- Holds one screw of a flush hatch near a wing's leading edge.
- Datum: the screw's axis, where it meets the skin's inside; u points from the hatch to the fixed skin.
- The hatch ends at u 7. The fixed skin begins at u 8, and the block must be attached to that alone.
- Hatch and skin are flush inside. They curve along u with a radius of 300 mm and are straight across it.
- The screw is an M3, into a knurled threaded insert 4 mm long that needs a 4 mm hole.
- Pull from suction on the hatch: about 20 N.
- The hatch is opened for service, so the thread must last.
- 72 a year.

Seventy-two small blocks with one curved face don't pay for a mould, so they are laser-sintered in PA12, which also takes a melted-in insert well.

The block is 37 mm long, 24 mm wide and 6 mm deep. It reaches from u −7 to 30, so 22 mm of it lies under the fixed skin. That gives 22 × 24 = 528 mm² of bond for a pull of 20 N. The length matters more than the area: the screw pulls beside the bond, and a short block would peel off.

The upper face has the skin's 300 mm radius, which keeps the glue line even. Round the screw the block keeps about its full 6 mm, enough for the 4 mm insert. From u 7 outwards the underside slopes up until 2 mm is left at the end, which saves weight and lets the end flex with the skin.

The part in FreeCAD (millimetres):

```python
"""Nose nut block."""

import math
import FreeCAD as App
import Part
from FreeCAD import Vector

PANEL_SCREW = 3
RECEPTACLE_D = 8
NUT_BLOCK = (37, 24, 6)
NUT_BLOCK_REACH = 30
NUT_BLOCK_BOWS = {"flat": 6000, "crown": 700, "nose": 300, "hull": 187, "hull end": 160, "cowl": 130, "cowl end": 84, "pod end": 92, "pod flank": 103, "pod waist": 114}
kind = "nose"

length, width, depth = NUT_BLOCK
bow, along, across = NUT_BLOCK_BOWS[kind], (NUT_BLOCK_REACH - length, NUT_BLOCK_REACH), (-width / 2, width / 2)
ends, run = (across, along) if kind == "hull end" else (along, across)


def top(u):
    return math.sqrt(bow * bow - u * u) - bow


def point(u, z):
    return Vector(run[0], u, z) if kind == "hull end" else Vector(u, run[0], z)


start, end = point(ends[0], top(ends[0])), point(ends[1], top(ends[1]))
arc = Part.Arc(start, point(0, 0), end).toShape()
sides = Part.makePolygon([end, point(ends[1], -depth), point(ends[0], -depth), start])
direction = Vector(1, 0, 0) if kind == "hull end" else Vector(0, 1, 0)
nut = Part.Face(Part.Wire([arc] + sides.Edges)).extrude(direction * (run[1] - run[0]))

corners = [
    Vector(-along[0], -width, -depth),
    Vector(along[1], -width, -depth),
    Vector(along[1], -width, top(along[1]) * (kind != "hull end") - 2),
]
wedge = Part.Face(Part.makePolygon(corners + corners[:1])).extrude(Vector(0, 2 * width, 0))
nut = nut.cut(wedge)

hole_d = RECEPTACLE_D if "pod" in kind else PANEL_SCREW + 1
nut = nut.cut(Part.makeCylinder(hole_d / 2, depth + 2, Vector(0, 0, -depth - 1)))

result = nut.removeSplitter()
Part.show(result)
```
